- Anchors the ends of two hold-down straps over a 36 kg battery in a vehicle's hull. One lies ahead of the battery and one behind.
- Datum: the battery's middle, on the hull floor. x runs along the hull, y across.
- Floor: flat 4.8 mm mild steel plate, which must stay watertight. It is flat to x = 195 ahead; further on it bends up.
- Straps: 3 mm steel, 40 wide, with holes for M8 screws at x = ±174, y = ±55. Their upright legs reach x = ±149. They will be folded to suit the anchor's height, up to 40 mm.
- Screws are 12 mm long under the head.
- Load: if the vehicle rolls over, the battery's 353 N hangs on four screws.
- Damp, some vibration.
- 200 a year.

The load is only 353 / 4 = 88 N a screw, so strength settles nothing. The watertight floor does: no hole may go through it. A solid bar welded on top gives the threads depth of their own.

I take S235 flat bar, 30 × 20, because it welds to the floor and needs only sawing and two tapped holes. The M8 threads are 13 mm deep for the 9 mm of screw below the strap. The drill runs to about 15.5, which leaves 4.5 mm of steel under it.

At 30 wide and centred on x = 174, the bar spans 159 to 189. That keeps it 10 mm from the strap's leg and 6 mm from the floor's bend, with room for a weld. At 160 long it carries the full width of both strap feet, which end at y = ±75.

CAD program (CadQuery, mm):

```python
"""Floor rail. The origin is the middle of its underside, which lies on the hull floor at x = 174 or -174 from the battery's middle."""

import cadquery as cq

PITCH = {3: 0.5, 4: 0.7, 5: 0.8, 6: 1, 8: 1.25, 10: 1.5, 12: 1.75, 16: 2}  # ISO 261 coarse
RAIL = (30, 160, 20)
STRAP_Y = 55


def tapped(body, points, size, depth):
    """Blind tapped holes down from each place; the tap drill goes two pitches further."""
    core = round(size - PITCH[size], 1)
    return (
        body.faces(">Z").workplane(origin=(0, 0, 0))
        .pushPoints(points).hole(size, depth)
        .faces(">Z").workplane(origin=(0, 0, 0))
        .pushPoints(points).hole(core, depth + 2 * PITCH[size])
    )


rail = cq.Workplane("XY").box(*RAIL, centered=(True, True, False))
rail = tapped(rail, [(0, -STRAP_Y), (0, STRAP_Y)], 8, 13)

result = rail
```
